- Left wall of an open bay in a kitchen cabinet. It carries the top and one runner of a pull-out shelf for a rice cooker.
- Datum: inner face, front edge (y = 0), foot (z = 0).
- Foot: stands on a 15 mm wall, 360 deep. Head: the top lies at z = 405. The buyer joins both, with a screwdriver.
- Runner, bought: covers y = 2 to 302 and z = 2 to 37 on the inner face; 3.5 mm screws at y = 52, 120 and 248, z = 19.5.
- Two rear rails, 18 thick and 80 high, butt against the inner face, flush with y = 360, one at the foot and one at the head.
- A front rail, 15 thick and 38 high, lies across the front edge at the head.
- Loads: 100 N down from the top; with the shelf out, 54 N down on the front runner screw and 44 N up on the rear one.
- Steam. 3,000 a year.

The buyer has to close these joints from inside the bay, so I use cam locks in 15 mm plywood. Their 12 mm deep bores leave 3 mm, and nothing shows outside.

The runner decides where the foot cams go. It covers the face up to z = 37, so the bores are centred 45 mm up and start at 37.5. Two of them, at y = 23 and 311, hold the wall down against the shelf's overhang. One cam at the head holds the top, and one near the front edge the front rail. Dowels beside them locate the boards and carry shear.

The rear rails get a dowel and a countersunk screw each, driven from outside.

Three pilots, 2.5 mm across and 12 deep, take the runner's screws, which work in shear. The board is sawn 358 mm deep, for 1 mm edging at front and rear.

The part in CadQuery (millimetres):

```python
"""Left upper side. The inner face lies on x = 0."""

import cadquery as cq

board_t = 15
rail_t = 18
band_t = 1
depth = 360
upper_h = 405
rear_rail_y = depth - rail_t / 2
dowel_d = 6
dowel_face = 12
dowel_edge = 19
cam_d, cam_depth, cam_reach, foot_cam_reach = 15, 12, 34, 45
bolt_hole = 8
screw_d = 4
screw_clear = 4.5
pan_pilot = 2.5
pan_depth = 12
foot_cam_y = (23, 311)
top_cam_y = 167
rear_screw_z, rear_dowel_z = 56, 24  # from a rear rail's outer edge
foot_dowel_y = (87, 215)
top_dowel_y = (67, 291)
front_cam_z, front_dowel_z = 27, 11  # below the top
runner_y = 2
runner_z = 19.5
outer_screw_y = (50, 118, 246)

middle = -board_t / 2

# Workplanes on the faces, each with its normal pointing out of the board
inner = cq.Workplane("YZ")
outer = cq.Workplane("ZY", origin=(-board_t, 0, 0))
bottom = cq.Workplane("YX")
top = cq.Workplane("XY", origin=(0, 0, upper_h))
front = cq.Workplane("XZ")

# The board's plywood between its two edgings
side = cq.Workplane("XY", origin=(-board_t, band_t, 0)).box(
    board_t, depth - 2 * band_t, upper_h, centered=False
)

# Inner face: cam bores, rear rail dowels and runner screws
side = (
    side.copyWorkplane(inner)
    .pushPoints(
        [(y, foot_cam_reach) for y in foot_cam_y]
        + [(top_cam_y, upper_h - cam_reach), (cam_reach, upper_h - front_cam_z)]
    )
    .hole(cam_d, cam_depth)
    .copyWorkplane(inner)
    .pushPoints([(rear_rail_y, z) for z in (rear_dowel_z, upper_h - rear_dowel_z)])
    .hole(dowel_d, dowel_face)
    .copyWorkplane(inner)
    .pushPoints([(runner_y + y, runner_z) for y in outer_screw_y])
    .hole(pan_pilot, pan_depth)
)

# Bottom edge: bolt holes and dowels
side = (
    side.copyWorkplane(bottom)
    .pushPoints([(y, middle) for y in foot_cam_y])
    .hole(bolt_hole, foot_cam_reach)
    .copyWorkplane(bottom)
    .pushPoints([(y, middle) for y in foot_dowel_y])
    .hole(dowel_d, dowel_edge)
)

# Top edge: bolt hole and dowels
side = (
    side.copyWorkplane(top)
    .pushPoints([(middle, top_cam_y)])
    .hole(bolt_hole, cam_reach)
    .copyWorkplane(top)
    .pushPoints([(middle, y) for y in top_dowel_y])
    .hole(dowel_d, dowel_edge)
)

# Front edge: bolt hole and dowel, measured from the outside of the edging
side = (
    side.copyWorkplane(front)
    .pushPoints([(middle, upper_h - front_cam_z)])
    .hole(bolt_hole, cam_reach)
    .copyWorkplane(front)
    .pushPoints([(middle, upper_h - front_dowel_z)])
    .hole(dowel_d, dowel_edge)
)

# Outer face: countersunk screws into the rear rails
side = (
    side.copyWorkplane(outer)
    .pushPoints([(z, rear_rail_y) for z in (rear_screw_z, upper_h - rear_screw_z)])
    .cskHole(screw_clear, 2 * screw_d, 90)
)

result = side
```
